This upright carries the turning column of a wheeled manipulator and passes 4.9 kNm of bending in any direction into its base. Measure heights from the foot plate that it stands on. A 300 mm flange with a 148 mm bore sits on top at 600 mm, and four 15 mm struts reach 280 mm up the sides, on the diagonals. On the axis hangs a rotary air union, 64 mm across, from 471 to 549 mm, with a 105 mm locknut above it up to 570 mm; a fitter must reach both from the rear and take the union out, fittings included. A rolled cover, 200 mm high, closes that access with M6 screws. The air inlet, a bulkhead fitting M27x2 with a 32 mm hexagon, enters from the rear at 330 mm. The machine needs its weight low down. We build 40 a year, for indoor use.

Thick tube does three jobs here: column, ballast and thread stock. I take 190 mm S355 tube with a 30 mm wall, sawn to 600 mm and then milled and drilled.

The rear opening is 100 × 180 mm with 25 mm corners, from 395 to 575 mm up. That exposes the locknut over its full height, lets the union drop clear and come out, and leaves 25 mm of wall under the flange. Bending is worst there: with the opening cut away, 4.9 kNm gives about 19 MPa in the worst direction.

The cover's four M6 threads lie 45 degrees either side of the opening's middle, clear of its edges, and are blind in the wall. At 330 mm a 40 mm spot face, 4 mm deep, gives the bulkhead's hexagon a flat seat on the round tube, with the M27x2 thread through the wall behind it.

The part in FreeCAD (millimetres):

```python
"""Pedestal tube."""

import math
import FreeCAD as App
import Part
from FreeCAD import Vector

BAR = 100
BASE_Z = 140
DECK_Z = BASE_Z + BAR
FOOT_T = 30
TUBE_D, TUBE_WALL = 190, 30  # no fit lies in the raw bore
PEDESTAL_Z, FLANGE_Z = DECK_Z + FOOT_T, 890
FLANGE_T = 20
PEDESTAL_L = FLANGE_Z - FLANGE_T - PEDESTAL_Z
HAND_HOLE, HAND_HOLE_Z = (100, 180, 25), 755  # passes the rotary union with its fittings: wide, high, corners
SERVICE_SCREWS = (90, 160)
INLET_Z, INLET_SPOT_D, INLET_SEAT = 600, 40, TUBE_D / 2 - 4  # the bulkhead in the pedestal's wall
PITCH = {5: 0.8, 6: 1, 8: 1.25, 10: 1.5, 12: 1.75, 16: 2, 27: 2}


def polar(r, degrees):
    return r * math.cos(math.radians(degrees)), r * math.sin(math.radians(degrees))


def corners(w, h):
    return [(x * w / 2, y * h / 2) for x in (-1, 1) for y in (-1, 1)]


SERVICE_HOLES = corners(*SERVICE_SCREWS)


def on_round(r, degrees, z):
    """A place on the outside of an upright tube: the point and the direction into the material."""
    return Vector(*polar(r, degrees), z), Vector(*polar(-1, degrees), 0)


def tapped_hole(d, depth, point, inward):
    """A blind thread, with the tap drill's hole three pitches deeper."""
    pitch = PITCH[d]
    core, floor = (d - pitch) / 2, depth + 3 * pitch
    thread = Part.makeCylinder(d / 2, depth, point, inward)
    drill = Part.makeCylinder(core, floor, point, inward)
    tip = Part.makeCone(core, 0, 0.6 * core, point + inward * floor, inward)
    return thread.multiFuse([drill, tip])


tube = Part.makeCylinder(TUBE_D / 2, PEDESTAL_L)
tube = tube.cut(Part.makeCylinder(TUBE_D / 2 - TUBE_WALL, PEDESTAL_L))

width, height, radius = HAND_HOLE
hand_hole = Part.makeBox(width, TUBE_D / 2, height, Vector(-width / 2, 0, HAND_HOLE_Z - PEDESTAL_Z - height / 2))
hand_hole = hand_hole.makeFillet(radius, [e for e in hand_hole.Edges if e.BoundBox.YLength > 1])
tube = tube.cut(hand_hole)

point, inward = on_round(TUBE_D / 2, 90, INLET_Z - PEDESTAL_Z)
tube = tube.cut(Part.makeCylinder(INLET_SPOT_D / 2, TUBE_D / 2 - INLET_SEAT, point, inward))
tube = tube.cut(Part.makeCylinder(27 / 2, 1.5 * TUBE_WALL, point, inward))  # M27x2 for the bulkhead

for a, z in SERVICE_HOLES:
    tube = tube.cut(tapped_hole(6, 12, *on_round(TUBE_D / 2, 90 + a, HAND_HOLE_Z - PEDESTAL_Z + z)))

result = tube
Part.show(result)
```
